A motor's output and a countershaft meet at right angles in a brick-built robot, and must turn at equal speed. Design one gear that serves on both shafts.

Take the point where the two axes cross as datum. On each shaft a flat face lies 8.1 mm from that point: the motor's nose on one, a brick's side on the other. The gear may run against it. Both shafts are crosses, 4.78 mm over the arms and 1.84 mm thick. A second motor's output lies parallel to the first, 16 mm away, with the same gear on it.

Torque is 35 mN m in steady work and 65 mN m in a jam; the speed is at most 160 rpm. The gears stay in the open without grease, and pupils fit them by hand. Each robot takes four, so we need 80,000 a year.

Equal speed at a right angle makes a mitre pair of two identical gears on 45° cones. I use 12 teeth of module 1, with 20° pressure angle.

The flat faces set the depth. The gear's back lies 8.05 mm from the crossing point, so it has 0.05 mm of play and the face behind it takes the thrust that pushes the gears apart. No collar is needed: pupils push the gear back to the face, and that sets the mesh.

The teeth start 4.0 mm from the crossing point and stand on a disc 1.2 mm thick and 12.6 mm across. A disc over 13.7 mm would run into its mate's disc. At 12.6 mm it also leaves 3.4 mm to the gear on the second motor.

Acetal has low friction without grease, but two gears of the same plastic wear faster than unlike ones. The life of the dry pair is to be tested. The gear is injection moulded with its teeth in the core. Two cross cores meet on a 2 mm land that grips the shaft.

The part in CadQuery (millimetres):

```python
"""Mitre gear. The pitch cone's apex is the origin; the back face runs on the brick's side or the motor's nose."""

from math import acos, asin, atan, copysign, cos, pi, radians, sin, sqrt, tan
import cadquery as cq

PITCH = 8.0
PLAY = 0.1                                  # off each side of a piece
DRAFT = 0.5                                 # degrees, on walls along the pull
GRIP, LEAD_IN = 2.0, 0.3                    # the land in a cross hole, and the chamfer at its mouth
CROSS_D, CROSS_ARM = 4.76, 1.86             # the cross hole grips only the tips of its arms, and slides at 10 to 25 N
PRESSURE_ANGLE = 20
MODULE = 1.0
MITRE_TEETH = 12
BACKLASH = 0.2                              # of a pair, in modules
END_PLAY = 0.05                             # between the gear's back and the face behind it
MITRE_D, MITRE_NEAR, MITRE_WEB = 12.6, 4.0, 1.2     # the teeth begin 4 from the cone's apex
MITRE_BACK = PITCH + PLAY - END_PLAY        # mounting distance: the brick's side and the motor's nose lie 8.1 from the apex
MITRE_ADDENDUM, MITRE_DEDENDUM = 1.0, 1.2
SLOPE = tan(radians(DRAFT))


def polar(r, angle):
    return r * cos(angle), r * sin(angle)


def cross(d=CROSS_D, arm=CROSS_ARM, z=0):
    """Section of a cross axle or its hole."""
    r, h = d / 2, arm / 2
    x = sqrt(r**2 - h**2)
    return (
        cq.Workplane("XY", origin=(0, 0, z))
        .moveTo(x, -h)
        .threePointArc((r, 0), (x, h))
        .lineTo(h, h)
        .lineTo(h, x)
        .threePointArc((0, r), (-h, x))
        .lineTo(-h, h)
        .lineTo(-x, h)
        .threePointArc((-r, 0), (-x, -h))
        .lineTo(-h, -h)
        .lineTo(-h, -x)
        .threePointArc((0, -r), (h, -x))
        .lineTo(h, -h)
        .close()
        .val()
    )


def toothed(count, flank, root_r, z):
    """A ring of teeth. flank: (radius, half angle) at the foot, middle and tip of the curved flank."""
    (foot_r, foot_a), (mid_r, mid_a), (tip_r, tip_a) = flank
    step = 2 * pi / count
    outline = cq.Workplane("XY", origin=(0, 0, z)).moveTo(*polar(root_r, -foot_a))
    for k in range(count):
        a = k * step
        outline = (
            outline.lineTo(*polar(foot_r, a - foot_a))
            .threePointArc(polar(mid_r, a - mid_a), polar(tip_r, a - tip_a))
            .threePointArc(polar(tip_r, a), polar(tip_r, a + tip_a))
            .threePointArc(polar(mid_r, a + mid_a), polar(foot_r, a + foot_a))
            .lineTo(*polar(root_r, a + foot_a))
            .threePointArc(polar(root_r, a + step / 2), polar(root_r, a + step - foot_a))
        )
    return outline.close().val()


def mitre_outline(distance):
    """The mitre gear's teeth, cut square to its axis at this distance from the cone's apex."""
    cone, length = pi / 4, MODULE * MITRE_TEETH / sqrt(2)
    base = asin(sin(cone) * cos(radians(PRESSURE_ANGLE)))
    tip, root = cone + atan(MITRE_ADDENDUM / length), cone - atan(MITRE_DEDENDUM / length)

    def unwound(angle):
        roll = acos(min(cos(angle) / cos(base), 1))
        return roll / sin(base) - atan(tan(roll) / sin(base))

    half = (pi - BACKLASH) / (2 * MITRE_TEETH) + unwound(cone)
    flank = [(distance * tan(a), half - unwound(a)) for a in (base, cone, tip)]
    return toothed(MITRE_TEETH, flank, distance * tan(root), distance)


def cross_hole(land, *mouths):
    """A cross hole along z. It grips on a short land about z = land, and is drafted from there to a lead-in at each mouth."""
    levels = [(land - GRIP / 2, 0), (land + GRIP / 2, 0)]
    for mouth in mouths:
        more = 2 * SLOPE * (abs(mouth - land) - GRIP / 2 - LEAD_IN)
        levels += [(mouth - copysign(LEAD_IN, mouth - land), more), (mouth, more + 2 * LEAD_IN)]
    sections = [cross(CROSS_D + more, CROSS_ARM + more, z) for z, more in sorted(levels)]
    return cq.Workplane(obj=cq.Solid.makeLoft(sections, True))


teeth = cq.Solid.makeLoft([mitre_outline(MITRE_NEAR), mitre_outline(MITRE_BACK - MITRE_WEB)], True)
web = cq.Workplane("XY", origin=(0, 0, MITRE_BACK - MITRE_WEB)).circle(MITRE_D / 2).extrude(MITRE_WEB)

result = (
    cq.Workplane(obj=teeth)
    .intersect(cq.Workplane("XY").circle(MITRE_D / 2).extrude(MITRE_BACK))
    .union(web)
    .cut(cross_hole((MITRE_NEAR + MITRE_BACK) / 2, MITRE_NEAR, MITRE_BACK))
)
```
